- Clamps the inner rings of a bearing pair against a shoulder of a ball screw, and must not work loose at 3,000 rpm.
- Datum: outer face of the last inner ring, x = 0. That ring is 10 mm in bore and 13.8 outside; the fixed outer ring begins at 14.
- Screw thread M8 x 0.75, from x 1.3 to 5.8.
- A 20 mm shaft coupling is clamped on the screw behind it. Its face is at x = 4, with a recess 11 mm in diameter down to x = 6.
- Axial load up to 1.02 kN at a motor stall; the joint must stay closed.
- It is tightened before the coupling goes on, while the screw is held at its far end.
- 1,000 a year.

To keep the joint closed I need more than 1.02 kN of clamp. At 2.5 N m an M8 thread gives about 2.5 / (0.22 × 0.008) = 1.4 kN.

The nut is turned from 12 mm hexagon bar in free-cutting steel. Thread and bearing face are cut in one chucking, because a face out of square would bend the screw. That face is chamfered down to 12 mm in diameter, so it touches the inner ring only.

The hexagon is just 3 mm long and ends 1 mm short of the coupling. A 10.5 mm barrel carries the thread on to x = 6, into the coupling's recess. This gives about five full turns of thread in little length. Medium threadlocker keeps the nut tight: the clamped joint springs only a few thousandths of a millimetre, so a back-turn of about 2° would lose the clamp. The coupling, clamped against the barrel's end, stops the nut from running off if the bond ever fails, so no second nut is needed.

CAD program (CadQuery, mm):

```python
"""Locknut. M8 x 0.75, tightened solid at 2.5 N m with medium threadlocker. The hexagon bears on the inner ring; the coupling, clamped against the barrel, keeps it from running off."""

from math import sqrt
import cadquery as cq

lock_d = 8
lock_len, lock_af, lock_hex, lock_barrel_d = 6, 12, 3, 10.5

# Cone that chamfers the hexagon's corners at x = 0
corner_cone = (
    cq.Workplane("XY")
    .polyline([
        (0, 0),
        (0, lock_af / 2),
        (1, lock_af / 2 + sqrt(3)),
        (lock_len, lock_af / 2 + sqrt(3)),
        (lock_len, 0),
    ])
    .close()
    .revolve(360, (0, 0, 0), (1, 0, 0))
)

barrel = cq.Workplane("YZ").circle(lock_barrel_d / 2).extrude(lock_len)
bore = cq.Workplane("YZ").circle(lock_d / 2).extrude(lock_len)

nut = (
    cq.Workplane("YZ")
    .polygon(6, 2 * lock_af / sqrt(3))
    .extrude(lock_hex)
    .intersect(corner_cone)
    .union(barrel)
    .cut(bore)
)

result = nut
```
